A curtain robot's centre body needs its rear half, 25 mm deep with flat sides at ±21.6 mm. All sizes run back from the joint, up from the base and out from the middle. The front half brings lips 0.95 mm thick and 1.5 mm long inside the side walls, and 6 mm wide barbed tabs at heights 38 and 68. A battery carrier's clamping points, at (±16.1, 88.5) and (±9, 6.8), end at the joint. The battery's back lies at 13.4 and carries two 3 mm foam pads, at heights 27 and 62, to be squeezed by 1 mm. The drive's bracket has two 2.4 mm pins at (±10.7, 96.5) that reach 18.3 and bring up to 39 N and 0.4 N·m; the motor's can ends at 17. The drive's 27 mm wheel, centred at height 96.5, reaches back to 13.2 and stands 3 mm out of the top of the body, which is 107 mm high; the bracket's 25 mm flange follows it to 14.7. Side modules enter lugs of 5 × 5.8 mm at 13.7, heights 23.5 and 80.4, and a 7 mm wide catch at 18.1, height 53.5. Beside each upper lug the module has an opening from 5.6 to 11, 3.8 mm high, which continues into this shell. We need 100,000 a year for dry rooms.

Moulded PC-ABS gives a visible, tough shell, and slides on both sides make the windows for lugs, catches and tabs.

The clamping screws start here. Deep wells from the back bring their heads to 1.4 mm from the joint, so 16 mm screws reach through the carrier into the front half, and of this shell only that short floor is clamped. Each well joins the nearest wall, which stiffens it and avoids a thin gap in the tool.

Two bosses take the bracket's pins. At 0.4 N·m the pins, 21.4 mm apart, push with 0.4 / 0.0214 = 19 N each, besides their share of the 39 N. The holes have lead-ins, as the shell closes over them blind.

Two ribs at ±4 mm end at 15.4 mm, which leaves 2 mm for the 3 mm pads. Rebates inside the side walls take the lips with 0.12 mm of room.

CAD program (FreeCAD, mm):

```python
"""Rear shell."""

import math
import FreeCAD as App
import Part
from FreeCAD import Vector

MID = 53.5  # height of the body's middle
SEAM = 21.6  # the centre body's side
WALL = 1.8
DRAFT = 0.6
CENTRE_ROWS = [
    (0, 25.0, 53.5, 53.5, 0.82, 0.60),
    (8, 24.7, 53.3, 53.3, 0.82, 0.59),
    (15, 23.9, 52.3, 52.3, 0.81, 0.56),
    (SEAM, 22.6, 50.0, 50.0, 0.79, 0.52),
]
FRONT = -CENTRE_ROWS[0][1]
SIDE_WALL = 2.0
SIDE_IN = SEAM - SIDE_WALL
LIP, LIP_HEIGHT, LIP_SPAN = 0.95, 1.5, (12, 95)  # step joint of the side walls
SNAP_ZS = (38, 68)
SNAP_WIDTH = 6
SNAP_LENGTH = 9.5
SNAP_CATCH = 7
CASE_SCREWS = [(y * side, z) for y, z in ((16.1, 88.5), (9, 6.8)) for side in (1, -1)]
CASE_SEAT = 1.4
SCREW_HOLE_D = 2.3
RIB = 1.1
WHEEL_Z = 96.5
WINDOW_D = 28
WINDOW_BACK = 14.9
WINDOW_FLANK = 55
MOTOR_D, MOTOR_FLATS, MOTOR_BACK = 15.4, 12, 17  # 030 motor
SUPPORT_FLANGE = (13.5, 14.7)
DOWELS, DOWEL_D, DOWEL_END = [(10.7 * side, 0) for side in (1, -1)], 2.4, 18.3  # from the support into the rear shell
PACK_X = 3.9
PACK_THICK = 19
PACK_BACK = PACK_X + PACK_THICK / 2
FOAM = (14, 12, 3)
FOAM_SQUEEZE = 1
FOAM_ZS = (27, 62)
FOAM_RIB_Y = 4
PORT_X = (5.6, 11)
PORT_Z = 80.4
LUG_X = 13.7
LUG_SIZE = (5, 5.8)
LUG_ZS = (PORT_Z, 23.5)  # unevenly about the catches, so that a module can't go on upside down
RELEASE_TRAVEL = 1.5
CATCH_X = (16.4, 18.1)
CATCH_WIDTH = 7
BARB_RAMP = 20
SIDES = (1, -1)
BACKWARD = Vector(1, 0, 0)


def about(middle, size):
    return middle - size / 2, middle + size / 2


def hand(side, values):
    return [side * v for v in values]


def box(xs, ys, zs):
    """A box between three pairs of coordinates."""
    lows = [min(pair) for pair in (xs, ys, zs)]
    sizes = [abs(pair[1] - pair[0]) for pair in (xs, ys, zs)]
    return Part.makeBox(*sizes, Vector(*lows))


def shrink(length, draft=DRAFT):
    """What a side with draft comes in by over a length."""
    return abs(length) * math.tan(math.radians(draft))


def drafted_box(start, end, ys, zs, draft=DRAFT):
    """A block from x = start, where it has its full size, to x = end."""
    (y0, y1), (z0, z1) = sorted(ys), sorted(zs)
    sections = []
    for x, d in ((start, 0), (end, shrink(end - start, draft))):
        corners = [(y0 + d, z0 + d), (y1 - d, z0 + d), (y1 - d, z1 - d), (y0 + d, z1 - d), (y0 + d, z0 + d)]
        sections.append(Part.makePolygon([Vector(x, y, z) for y, z in corners]))
    return Part.makeLoft(sections, True, True)


def drafted_pin(start, end, y, z, radius, draft=DRAFT):
    """A round pin from x = start, where it has its full size, to x = end."""
    direction = BACKWARD if end > start else -BACKWARD
    return Part.makeCone(radius, radius - shrink(end - start, draft), abs(end - start), Vector(start, y, z), direction)


def slot(x, y, z, length, radius, along):
    """A slot's outline at x; the length is between the centres of its ends."""
    beside = BACKWARD.cross(along)
    a = Vector(x, y, z) - along * (length / 2)
    b = Vector(x, y, z) + along * (length / 2)
    r = beside * radius
    return Part.Wire([
        Part.makeLine(a - r, b - r),
        Part.Arc(b - r, b + along * radius, b + r).toShape(),
        Part.makeLine(b + r, a + r),
        Part.Arc(a + r, a - along * radius, a - r).toShape(),
    ])


def half_outline(depth, up, down, front, top, lean=0):
    """Control points of the skin's outline from its crown round to its foot, as x and z."""
    upper = [(0, up), (top * depth, up - lean * top * depth), (depth, up - lean * depth), (depth, front * up)]
    lower = [(0, down), (top * depth, down - lean * top * depth), (depth, down - lean * depth), (depth, front * down)]
    return [(x, MID + z) for x, z in upper] + [(x, MID - z) for x, z in reversed(lower)]


def quartic(points):
    curve = Part.BSplineCurve()
    curve.buildFromPolesMultsKnots(points, [5, 3, 5], [0, 1, 2], False, 4)
    return curve.toShape()


def centre_body(inset=0.0):
    """The rear half of the centre body; with an inset, the room in it, which reaches 1 past the joint."""
    past, sections = 1 if inset else 0, []
    for y, depth, up, down, front, top in [(-y, *rest) for y, *rest in CENTRE_ROWS[:0:-1]] + CENTRE_ROWS:
        outline = half_outline(depth - inset + past, up - inset, down - inset, front, top, math.tan(math.radians(1)))
        points = [Vector(x - past, y, z) for x, z in outline]
        sections.append(Part.Wire([quartic(points), Part.makeLine(points[-1], points[0])]))
    return Part.makeLoft(sections, True, False, False, 8)


def centre_room():
    """The room in a rear half between its side walls."""
    return drafted_box(-1, 29, about(0, 2 * SIDE_IN), (-5, 115)).common(centre_body(WALL))


def side_windows():
    """What the modules' lugs and catches pass through."""
    windows = []
    edge, half = CATCH_X[1] + 0.1, CATCH_WIDTH / 2 + 0.3
    for side in SIDES:
        inner, outer = about(LUG_X, LUG_SIZE[0] + 0.3)
        for z, start in zip(LUG_ZS, (PORT_X[0] - 0.4, inner)):
            window = box((start, outer), hand(side, (SIDE_IN - 0.6, SEAM + 1)), about(z, LUG_SIZE[1] + 0.3))
            windows.append(window.makeFillet(0.6, [e for e in window.Edges if e.BoundBox.YLength > 1]))
        # the catch's window, with a lead-in as steep as its barb
        back, knee, inside = CATCH_X[0] - RELEASE_TRAVEL - 0.3, SEAM - 1.5, SIDE_IN - 0.6
        corners = [(back, inside), (edge, inside), (edge, knee), (edge + (SEAM + 1 - knee) * math.tan(math.radians(BARB_RAMP)), SEAM + 1), (back, SEAM + 1)]
        outline = Part.makePolygon([Vector(x, side * y, MID - half) for x, y in corners + corners[:1]])
        windows.append(Part.Face(outline).extrude(Vector(0, 0, 2 * half)))
    return windows


def snap_windows():
    """What the front shell's barbs catch in."""
    return [
        box((SNAP_CATCH - 0.2, SNAP_LENGTH + 0.2), hand(side, (SIDE_IN - 0.6, SEAM + 1)), about(z, SNAP_WIDTH + 0.3))
        for side in SIDES
        for z in SNAP_ZS
    ]


def wheel_window(end):
    """The opening that the wheel stands out of, from the joint to its end. Its flanks are flat where they pass the skin, for the mould to shut on."""
    flank, sections = math.radians(WINDOW_FLANK), []
    for x, r in ((-0.5, WINDOW_D / 2 + 0.1), (end, WINDOW_D / 2 + 0.1 - shrink(end + 0.5))):
        foot, crown = (r * math.sin(flank), WHEEL_Z + r * math.cos(flank)), (r * math.tan(flank / 2), WHEEL_Z + r)
        points = [Vector(x, y, z) for y, z in (foot, crown, (-crown[0], crown[1]), (-foot[0], foot[1]))]
        edges = [Part.makeLine(a, b) for a, b in zip(points, points[1:])]
        edges.append(Part.Arc(points[-1], Vector(x, 0, WHEEL_Z - r), points[0]).toShape())
        sections.append(Part.Wire(edges))
    return Part.makeLoft(sections, True, True)


def motor_room(start, end, grow):
    """Room for the motor's can, round with two flats."""
    can = drafted_pin(start, end, 0, WHEEL_Z, MOTOR_D / 2 + grow, 1)
    flats = drafted_box(start, end, about(0, 2 * MOTOR_D), about(WHEEL_Z, MOTOR_FLATS + 2 * grow), 1)
    return can.common(flats)


def cut_all(shape, tools):
    for tool in tools:
        shape = shape.cut(tool)
    return shape


dowels, mouth = [(y, WHEEL_Z + z) for y, z in DOWELS], WINDOW_BACK + 0.1
room = centre_room()
# screw wells, joined to the nearest wall
for y, z in CASE_SCREWS:
    middle, along = ((y * 1.2, z), Vector(0, 1, 0)) if z > MID else ((y, z - 3.22), Vector(0, 0, 1))
    sections = [slot(x, *middle, 6.44, 3.7 - shrink(x + FRONT), along) for x in (-FRONT, -2)]
    room = room.cut(Part.makeLoft(sections, True, True))
# ribs that press the battery's pads
for side in SIDES:
    rib = drafted_box(-FRONT, PACK_BACK + FOAM[2] - FOAM_SQUEEZE, about(side * FOAM_RIB_Y, RIB + 0.1), (FOAM_ZS[0] - 8, FOAM_ZS[1] + 8))
    room = room.cut(rib)
# bosses for the wheel support's dowels
room = cut_all(room, [drafted_pin(-FRONT, mouth, y, z, DOWEL_D / 2 + 1.3) for y, z in dowels])

shell = centre_body().cut(room)
shell = shell.cut(wheel_window(WINDOW_BACK))
shell = cut_all(shell, side_windows())
for y, z in dowels:
    shell = shell.cut(drafted_pin(mouth, DOWEL_END + 0.5, y, z, (DOWEL_D + 0.1) / 2))
    shell = shell.cut(Part.makeCone(DOWEL_D / 2 + 0.45, DOWEL_D / 2, 0.45, Vector(mouth, y, z), BACKWARD))
# room for the motor's end
shell = shell.cut(motor_room(SUPPORT_FLANGE[0], MOTOR_BACK + 0.35, 0.35))
# rebates for the lips and tabs, and the tabs' windows
for side in SIDES:
    shell = shell.cut(box((-0.5, LIP_HEIGHT + 0.2), hand(side, (SIDE_IN - 1, SIDE_IN + LIP + 0.12)), (LIP_SPAN[0] - 0.2, LIP_SPAN[1] + 0.2)))
    for z in SNAP_ZS:
        shell = shell.cut(drafted_box(-0.5, SNAP_LENGTH + 0.4, hand(side, (SIDE_IN - 1, SIDE_IN + LIP + 0.16)), about(z, SNAP_WIDTH + 0.6)))
shell = cut_all(shell, snap_windows())
# screw wells
for y, z in CASE_SCREWS:
    shell = shell.cut(drafted_pin(-FRONT, CASE_SEAT, y, z, 2.4))
    shell = shell.cut(Part.makeCylinder(SCREW_HOLE_D / 2, CASE_SEAT + 1, Vector(-1, y, z), BACKWARD))

result = shell
Part.show(result)
```
